- Hangs under a quadcopter's roof, below the power button: guides the button's stem, seats its return spring and stops the button before a hard thumb harms the switch.
- Datum: end faces of two roof bosses, z = 0 and up, on the button's axis; mm.
- Bosses: diameter 3.6, at x ±8.4, for 1.7 x 5 screws from below.
- Button: stem diameter up to 2.2. Its flange, diameter 10.8, has its underside at z 2.5 at rest and may travel 1.2.
- Spring: outside diameter 5, standing at z 0.
- Room: x ±12.3; leads pass at z -3.5.
- Worst load: a 30 N thumb press, reckoned wholly on this part.
- 200,000 a year.

The 30 N press decides the section. The bridge is a moulded ABS plate, 22.8 x 9 mm and 1.4 mm thick, screwed to both bosses. Each side takes 15 N, and from the screw to the edge of the stop is 4.3 mm. The stress in the plate there is 15 x 4.3 / (9 x 1.4² / 6) = 22 MPa, about half of what ABS stands before it yields.

The stop is a ring, 8.2 mm outside, that rises 1.3 mm from the plate. With the flange at 2.5 mm, that leaves the 1.2 mm of travel. The ring's 5.8 mm inside also keeps the 5 mm spring in place, so one feature does both jobs.

A 2.6 mm hole guides the stem with 0.2 mm of room all round. The plate is thin enough to stay 2.1 mm above the leads and to leave the screws 3.6 mm of thread.

The model, in CadQuery:

```python
"""Button bridge. Guides the button's stem and seats its spring; the ring takes a thumb's force off the switch.

Drawn from the plate's underside up: z = 0 here is 1.4 below the bosses' end faces.
BUTTON_STOP_Z and BRIDGE_Z are heights above the ground on which the quadcopter stands.
"""

import cadquery as cq

BUTTON_D = 8.2
BUTTON_STOP_Z, BUTTON_WALL = 45.3, 1.2
BUTTON_STROKE = 1.2
BRIDGE_X, BRIDGE_Z, BRIDGE_T = 8.4, 40.2, 1.4
CLEAR_D = 1.9
BOSS_D = 3.6

bridge = (
    cq.Workplane("XY")
    .slot2D(2 * BRIDGE_X + BOSS_D + 2.4, BUTTON_D + 0.8)
    .extrude(BRIDGE_T)
    .faces(">Z")
    .workplane(origin=(0, 0, 0))
    .circle(BUTTON_D / 2)
    .circle(BUTTON_D / 2 - BUTTON_WALL)
    .extrude(BUTTON_STOP_Z - BUTTON_WALL - BUTTON_STROKE - BRIDGE_Z - BRIDGE_T)
    .faces("<Z")
    .workplane(origin=(0, 0, 0))
    .hole(2 * 1.3)
    .pushPoints([(-BRIDGE_X, 0), (BRIDGE_X, 0)])
    .hole(CLEAR_D)
)

result = bridge
```
